Pressing a pipette's filling knob down has to raise its dosing rack by the same 30.3 mm, and a small gear between the two racks reverses the motion. It turns on a fixed 3 mm steel shaft between two housing bosses 3.7 mm apart, and meshes on opposite sides with greased racks of glass-filled PBT, module 0.8 and 20°, whose pitch lines lie 7.2 mm from the shaft's axis and whose teeth, thinned by 0.12 mm for backlash, cover the first 3.5 mm from the front boss. A hard press on the knob puts 25 N on a tooth at each side, both in the same direction; 3,000 are needed a year.

The racks settle the pitch circle: 14.4 mm at module 0.8 gives 18 teeth, just above the 17 at which a 20° gear starts to be undercut. The gear is 3.4 mm wide, which leaves 0.3 mm of end play between the bosses.

It is injection moulded in PA6-GF30, a different plastic from the racks, since like plastics wear each other faster. With 25 N at the tip of one tooth, 1.8 mm above a root 1.27 mm thick, the stress is 6 × 25 × 1.8 / (3.4 × 1.27²) = 49 MPa, about half the strength of the moist material.

Both racks push the same way, so the shaft carries 50 N. On the 3.2 mm bore that is 50 / (3 × 3.4) = 5 MPa, low enough to run without a bush.

A ring-shaped recess in the front face leaves a 1.8 mm web and a 1.7 mm rim under the teeth. A solid disc would be 3.4 mm thick there and would shrink unevenly, pulling the teeth out of round.

CAD program (FreeCAD, mm):

```python
"""Pinion, on the Y axis, which points to the rear; the front boss ends at y = 3."""

import FreeCAD as App
import Part
from FreeCAD import Vector
from math import acos, cos, pi, radians, sin, tan

WALL = 1.8
PLAY = 0.2
SHAFT_D = 3
MODULE = 0.8
TEETH = 18
PITCH_R = MODULE * TEETH / 2
PINION_HUB = 5.8
GEAR_Y = (3, 6.5)

Y = Vector(0, 1, 0)
base, root, tip = PITCH_R * cos(radians(20)), PITCH_R - 1.25 * MODULE, PITCH_R + MODULE


def flank(r, side):
    roll = acos(min(base / r, 1))
    angle = pi / 2 / TEETH + tan(radians(20)) - radians(20) - tan(roll) + roll
    return Vector(r * cos(angle), GEAR_Y[0] + 0.1, side * r * sin(angle))


def spline(points):
    curve = Part.BSplineCurve()
    curve.interpolate(points)
    return curve.toShape()


# One tooth and the gap after it
radii = [base + (tip - base) * k / 5 for k in range(6)]
pitch = App.Rotation(-Y, 360 / TEETH)
gap_middle = Vector(root * cos(pi / TEETH), GEAR_Y[0] + 0.1, root * sin(pi / TEETH))
tooth = [
    Part.LineSegment(flank(root, -1), flank(base, -1)).toShape(),
    spline([flank(r, -1) for r in radii]),
    Part.LineSegment(flank(tip, -1), flank(tip, 1)).toShape(),
    spline([flank(r, 1) for r in reversed(radii)]),
    Part.LineSegment(flank(base, 1), flank(root, 1)).toShape(),
    Part.Arc(flank(root, 1), gap_middle, pitch.multVec(flank(root, -1))).toShape(),
]

outline = [edge.rotated(Vector(), -Y, k * 360 / TEETH) for k in range(TEETH) for edge in tooth]
wheel = Part.Face(Part.Wire(outline)).extrude(Y * (GEAR_Y[1] - GEAR_Y[0] - 0.1))
bore = Part.makeCylinder((SHAFT_D + PLAY) / 2, GEAR_Y[1] - GEAR_Y[0] + 1, Y * (GEAR_Y[0] - 0.5), Y)

# Recess around the hub, narrowing by 3 degrees towards its floor
depth = GEAR_Y[1] - WALL - GEAR_Y[0]
inset = depth * tan(radians(3))
recess = Part.makeCone(root - 1.7, root - 1.7 - inset, depth, Y * GEAR_Y[0], Y)
hub = Part.makeCone(PINION_HUB / 2, PINION_HUB / 2 + inset, depth, Y * GEAR_Y[0], Y)

result = wheel.cut(bore).cut(recess.cut(hub))
Part.show(result)
```
